What a small flapping wooden wing turns on: it joins the wing's forked root to a brass tab in the bird's shoulder.
- The root is 16 mm wide, front to rear, with a hole of 0.85 mm right through. Only 1 mm of wood lies above and below it.
- In the middle of the root sits the tab, 5 mm wide, with a hole of 0.9 mm.
- It stays fixed in the wood and turns in the brass, about 87 degrees back and forth at each beat, some 27 beats a minute.
- It goes in from the rear, by hand, after the wing is finished. Its front end may not stick out.
- Load: up to 7 N across it when someone presses the wing.
- It is visible from behind, and the wood is walnut. 800 a year.

With 1 mm of wood round the hole, a press fit would split the fork, so this is a slip fit held by glue. I use 0.8 mm wire, 0.05 under the hole in the wood and 0.1 under the one in the brass. Two shear planes of 0.5 mm² take the 7 N at 7 MPa.

Stainless steel doesn't rust, and it doesn't leave the black stain that plain steel makes in walnut.

The head is upset from the wire itself, a low dome of 1.4 x 0.6 mm. It stops the pin at the right depth and looks finished from behind. The shank is 15.5 mm long, so it ends 0.5 mm inside the front face, and a 0.15 mm chamfer helps it find the three holes in a row. Epoxy goes only on the last 4 mm under the head; the wood there is over 5 mm deep, so the glue stays out of the tab.

The model, in FreeCAD:

```python
"""Hinge pin."""

import math

import FreeCAD as App
import Part
from FreeCAD import Vector

HINGE_PIN_D, HINGE_PIN_L, HINGE_PIN_HEAD, HINGE_PIN_HEAD_H = 0.8, 15.5, 1.4, 0.6
HINGE_PIN_POINT = 0.15


def dome(d, high):
    """A round head on z = 0."""
    radius = (d**2 / 4 + high**2) / (2 * high)
    base_angle = math.degrees(math.asin((radius - high) / radius))
    return Part.makeSphere(radius, Vector(0, 0, high - radius), Vector(0, 0, 1), base_angle, 90, 360)


pin = Part.makeCylinder(HINGE_PIN_D / 2, HINGE_PIN_L, Vector(0, 0, -HINGE_PIN_L))
point_edges = [e for e in pin.Edges if abs(e.CenterOfMass.z + HINGE_PIN_L) < 1e-6]
pin = pin.makeChamfer(HINGE_PIN_POINT, point_edges)
pin = pin.fuse(dome(HINGE_PIN_HEAD, HINGE_PIN_HEAD_H)).removeSplitter()

result = pin
Part.show(result)
```
